- Turns the base of a robotic lamp: it sits on a servo that rides in the base, and walks round a fixed gear.
- Fixed gear: module 1, 24 teeth, 20 degrees, 8 mm wide, stainless steel. Centre distance 36 mm.
- 90 degrees of servo must give 180 degrees of base, with under 0.5 degrees of play at the base from the teeth.
- Servo horn: a plastic disc 28 mm across and 4 mm thick, with four 3.4 mm holes on a 10 mm radius. An M3 screw with a 5.7 mm head sits on the middle of its top face and must stay within reach of a driver.
- Servo torque: 0.8 N m rated, 2.4 N m at stall.
- A spring passes close by: keep within 26 mm of the axis.
- Indoors, not lubricated. Two a year.

Twice the fixed gear's teeth gives the ratio: 48 teeth at module 1, with a pitch radius of 24 mm that fits the 36 mm centres. The tips reach 25 mm, inside the room given.

At stall the teeth carry 2.4 N m / 24 mm = 100 N. On a 7 mm face that is about 100 / (7 x 1 x 0.4) = 36 MPa, so 6061 is strong enough and keeps the gear light. It is turned from bar, hobbed and tapped. The face is 1 mm narrower than the fixed gear's, so small height errors don't lose contact.

The teeth are thinned by 0.06 mm, which is 0.3 degrees at the base. A recess of 28.05 mm, 1 mm deep, centres the gear on the horn, because loose screw holes would let it run out. Four M3 threads take screws from below, and the 7 mm bore leaves the centre screw in reach.

CAD program (CadQuery, mm):

```python
"""Servo gear."""

import math
import cadquery as cq

RUN = 0.05
EDGE_BREAK = 0.3
HORN_D, HORN_HOLES, HORN_SCREW = 28, 10, 3
MODULE = 1
SERVO_TEETH = 48
GEAR_T = 7
BACKLASH = 0.06  # off the servo's gear alone: 0.3 degrees of the base
GEAR_BORE, HORN_SEAT = 7, 1


def polar(r, angle):
    return r * math.cos(math.radians(angle)), r * math.sin(math.radians(angle))


def gear_outline(teeth, backlash=0):
    """Involute teeth of 20 degrees, one of them on +x."""
    pitch_r, pressure = MODULE * teeth / 2, math.radians(20)
    base_r, root_r, tip_r = pitch_r * math.cos(pressure), pitch_r - 1.25 * MODULE, pitch_r + MODULE
    involute = lambda r: math.tan(math.acos(base_r / r)) - math.acos(base_r / r)
    half = lambda r: math.degrees((math.pi * MODULE / 2 - backlash) / (2 * pitch_r) + involute(pitch_r) - involute(r))
    middle_r = (root_r + tip_r) / 2
    outline = cq.Workplane("XY").moveTo(*polar(root_r, -half(root_r)))
    for k in range(teeth):
        middle = 360 * k / teeth
        at = lambda r, side: polar(r, middle + side * half(r))
        outline = (
            outline.threePointArc(at(middle_r, -1), at(tip_r, -1))
            .threePointArc(polar(tip_r, middle), at(tip_r, 1))
            .threePointArc(at(middle_r, 1), at(root_r, 1))
            .threePointArc(polar(root_r, middle + 180 / teeth), polar(root_r, middle + 360 / teeth - half(root_r)))
        )
    return outline.close()


gear = (
    gear_outline(SERVO_TEETH, BACKLASH)
    .moveTo(0, 0)
    .circle(GEAR_BORE / 2)
    .polarArray(HORN_HOLES, 45, 360, 4)
    .circle(HORN_SCREW / 2)
    .extrude(GEAR_T)
)
seat = cq.Workplane("XY").circle((HORN_D + RUN) / 2).extrude(HORN_SEAT)  # centres it on the horn
gear = gear.cut(seat)
gear = (
    gear.faces("<Z")
    .edges(cq.selectors.BoxSelector((-HORN_D / 2, -HORN_D / 2, -0.1), (HORN_D / 2, HORN_D / 2, 0.1)))
    .chamfer(EDGE_BREAK)
)

result = gear
```
